- Upper half of a shaft clamp for a stick-mounted ice gripper. It presses the shaft down into a V-shaped lower half.
- Datum: centre of the lower half's top faces, on which the clamp would close.
- Screws: two M5 with 8.5 mm heads, 21 mm either side of the datum, square to the shaft. They are threaded into the lower half and pull 300 N each.
- Shaft: 19 to 22 mm tube, wrapped in 3 mm rubber. The top of the wrapped shaft stands 16.1 mm above the datum for the thin tube and 19.9 mm for the thick one.
- Rubber: two flat strips, 55 x 21 x 3 mm, run out between the clamp's halves at the screws. They should show all round.
- The halves must not close up before the shaft is gripped.
- Winter use in salt slush, handled with bare fingers.
- 60,000 a year.

The halves must stay apart on the thinnest tube, and that sets the height of the arch. The wrapped 19 mm tube stands 16.1 mm high, and the two rubber strips take 6 mm at the screws, so the arch must rise less than 10.1 mm. I make it 7.5 mm, which leaves 2.6 mm to squeeze.

The wrapped tube has a radius of 12.5 to 14 mm. An inside radius of 13.5 mm lies between the two, so the strap fits either closely.

Each ear is flat from 16.2 mm outward, which just holds the 8.5 mm screw head. The holes are 5.5 mm, for free passage of M5.

It is quarter-hard 304 strip, 2 mm thick, because soft strip would bend at the ears sooner and plating would suffer in salt. A progressive die pierces, trims and forms it. The plan is 52.5 x 20 mm with round ends, so no corner meets a finger and the rubber shows all round.

The part in OpenSCAD (millimetres):

```openscad
// Strap. Its origin is midway between the screws, on the undersides of the ears: 6 mm above the brief's datum when the clamp is closed on its flat rubber.

$fn = 96;

CLAMP_L = 52.5;
CLAMP_W = 20;
CLAMP_T = 2;
SCREW_PITCH = 42;
SCREW_CLEAR = 5.5;  // M5 clearance hole
ARCH_R = 13.5;
ARCH_RISE = 7.5;
ARCH_ANGLE = 42;
EAR_R = 5;
VEE_DEPTH = 10;
CARRIER_W = 7.5;  // mismatch nicks where the die cuts off its carrier
NICK_W = 1;
NICK_DEEP = 0.3;
LINER_T = 3;
EAR_Z = VEE_DEPTH + CLAMP_T;
STRAP_Z = EAR_Z + 2 * LINER_T;
SCREWS = [for (side = [-1, 1]) [side * SCREW_PITCH / 2, 0]];

ARC_STEPS = 24;  // segments per arc of the profile
eps = 0.01;

// Point at this angle from the top of a circle, clockwise.
function on_arc(centre, radius, angle) =
    [centre[0] + radius * sin(angle), centre[1] + radius * cos(angle)];

// Points along a circle from one such angle to another.
function arc(centre, radius, from, to) =
    [for (i = [0:ARC_STEPS]) on_arc(centre, radius, from + (to - from) * i / ARC_STEPS)];

// Half the strap's profile, square-ended: arch, flank, bend and ear.
module half_profile() {
    arch_r = ARCH_R + CLAMP_T / 2;
    ear_r = EAR_R + CLAMP_T / 2;
    flank = (ARCH_RISE - (arch_r + ear_r) * (1 - cos(ARCH_ANGLE))) / sin(ARCH_ANGLE);
    arch = [0, ARCH_RISE - ARCH_R];
    bend = [(arch_r + ear_r) * sin(ARCH_ANGLE) + flank * cos(ARCH_ANGLE), EAR_R + CLAMP_T];
    end = CLAMP_L / 2 + CLAMP_T;  // spare length, trimmed by the round end

    polygon(concat(
        arc(arch, ARCH_R, 0, ARCH_ANGLE),
        arc(bend, -(EAR_R + CLAMP_T), ARCH_ANGLE, 0),
        [[end, 0], [end, CLAMP_T]],
        arc(bend, -EAR_R, 0, ARCH_ANGLE),
        arc(arch, ARCH_R + CLAMP_T, ARCH_ANGLE, 0)
    ));
}

module nick() {
    arch_r = ARCH_R + CLAMP_T / 2;
    nick_angle = (CARRIER_W + NICK_W) / 2 / arch_r * 180 / PI;
    pos = on_arc([0, ARCH_RISE - ARCH_R], arch_r, nick_angle);

    translate([pos[0], -CLAMP_W / 2 + NICK_DEEP, pos[1]])
        rotate([90, 0, 0])
            rotate(-nick_angle)
                linear_extrude(NICK_DEEP + 2 * eps)
                    square([NICK_W, 2 * CLAMP_T], center = true);
}

// The whole strap as a square-ended strip, a little wide for the outline to trim.
module strip() {
    difference() {
        rotate([90, 0, 0])
            linear_extrude(CLAMP_W + 2 * eps, center = true)
                union() {
                    half_profile();
                    mirror([1, 0]) half_profile();
                }
        nick();
        mirror([1, 0, 0]) nick();
    }
}

module outline() {
    linear_extrude(2 * STRAP_Z, center = true)
        hull()
            for (side = [-1, 1])
                translate([side * (CLAMP_L - CLAMP_W) / 2, 0])
                    circle(d = CLAMP_W);
}

module screw_holes() {
    for (p = SCREWS)
        translate(p)
            cylinder(h = 2 * STRAP_Z, d = SCREW_CLEAR, center = true);
}

module strap() {
    difference() {
        intersection() {
            strip();
            outline();
        }
        screw_holes();
    }
}

strap();
```
